Each sprung wheel arm of a small tracked robot has an extension spring, and this piece holds the spring's fixed end between two frame plates. The plates' inner faces are 18 mm apart, 9 each side of the track's middle plane, and an M5 screw passes through both on the piece's axis and pulls them together. The spring ends in a closed eye of 1.8 mm wire, 7.4 inside, which must stay in the middle plane while it pulls with up to 75 N and swings a few degrees, in mud and water; the team needs 50 a year.

A sleeve on the M5 screw does two jobs: it spaces the plates and carries the spring. It is 18 long with a 5.1 bore, turned from free-cutting steel and zinc plated against the wet.

The closed eye has to go on from the end, so the outside is 7.2, which leaves 0.2 in the eye. A waist of 6.8, 3 wide, lies in the middle. Under tension the 1.8 wire drops into it and can't wander towards a plate. A deeper waist would thin the wall, which is 0.85 there.

As a beam on the plates the waist sees 75 × 18 / 4 = 338 N mm on 21 mm³, or 16 MPa, without counting the screw inside. The screw's clamping weighs more: 3 kN on the waist's 15.9 mm² is 189 MPa, so it is tightened to no more than that. The ends have 0.3 chamfers to lead the eye on.

The part in CadQuery (millimetres):

```python
"""Spring anchor."""

import cadquery as cq

LEAD_IN = 0.3
FRAME_IN = 9
SLEEVE_BORE = 5.1
HOOK_PIN_D, HOOK_D, HOOK_W = 7.2, 6.8, 3  # a spring's eye, 7.4 inside, slides along its pin and drops into the waist

# the waist for the spring's hook
waist = (
    cq.Workplane("XY", origin=(0, 0, -HOOK_W / 2))
    .circle(HOOK_PIN_D)
    .circle(HOOK_D / 2)
    .extrude(HOOK_W)
)

anchor = (
    cq.Workplane("XY")
    .cylinder(2 * FRAME_IN, HOOK_PIN_D / 2)
    .faces("<Z or >Z")
    .edges()
    .chamfer(LEAD_IN)
    .faces(">Z")
    .workplane(origin=(0, 0, 0))
    .hole(SLEEVE_BORE)
    .cut(waist)
)

result = anchor
```
